Please design the conductor that joins the last four cells of a battery in parallel and takes the pack's lead.

The four 18650 cells stand in a square of 20.2 mm pitch, ends level. Take the middle of that square as datum. At one end of the pack the plate meets the flat bottoms of the cans; at the other it meets plus poles 6.6 mm across, and a paper ring 1.2 mm thick keeps it off each can's rim, which is minus. The plate lies in a window of the plastic holder, 32.4 mm wide and 1.5 deep. The window ends 19.2 mm away on one side; on the other, a live neighbouring plate begins at 22.7 mm and needs at least 4 mm of air. The lead is joined 13 mm from the middle, across the window.

Current is limited to 9.6 A. The plate is spot-welded to each cell. The box is dry, though condensation is possible. Each pack has one at either end, so 200,000 a year.

The plate must weld reliably to the cells' steel ends, can bottoms or plus poles, and carry 9.6 A. Thin mild steel does both for less than solid nickel, and nickel plating guards its cut edges against condensation. At this volume it is pierced and blanked in one stroke of a compound die.

It measures 35.4 x 31 mm and 0.3 thick, with 2 mm corners. That leaves 0.7 mm to the window's sides, 1.5 to its end and 5 to the live neighbour.

A slot of 9 x 1.2 mm lies over each cell. With one electrode on either side of it, the short cut through the plate must run round the slot's ends, so more of the welding current passes through the cell's end. The slots narrow the path to the lead to 17.4 x 0.3 = 5.2 square millimetres, so full current is 1.8 A per square millimetre, and heating is slight.

The model, in CadQuery:

```python
"""End plate."""

import cadquery as cq

ENDS = (-1, 1)  # the two rows of cells
CELL_PITCH = 20.2
BUS_WIDTH = 31
BUS_THICK = 0.3
BUS_SLOT = (1.2, 9)


def bus_size(columns):
    return columns * CELL_PITCH - 5, BUS_WIDTH


def bus_cells(columns):
    return [((k - (columns - 1) / 2) * CELL_PITCH, row * CELL_PITCH / 2) for k in range(columns) for row in ENDS]


columns = 2

result = (
    cq.Workplane("XY")
    .box(*bus_size(columns), BUS_THICK, centered=(True, True, False))
    .edges("|Z")
    .fillet(2)
    .faces(">Z")
    .workplane(origin=(0, 0, BUS_THICK))
    .pushPoints(bus_cells(columns))
    .slot2D(BUS_SLOT[1], BUS_SLOT[0])
    .cutThruAll()
)
```
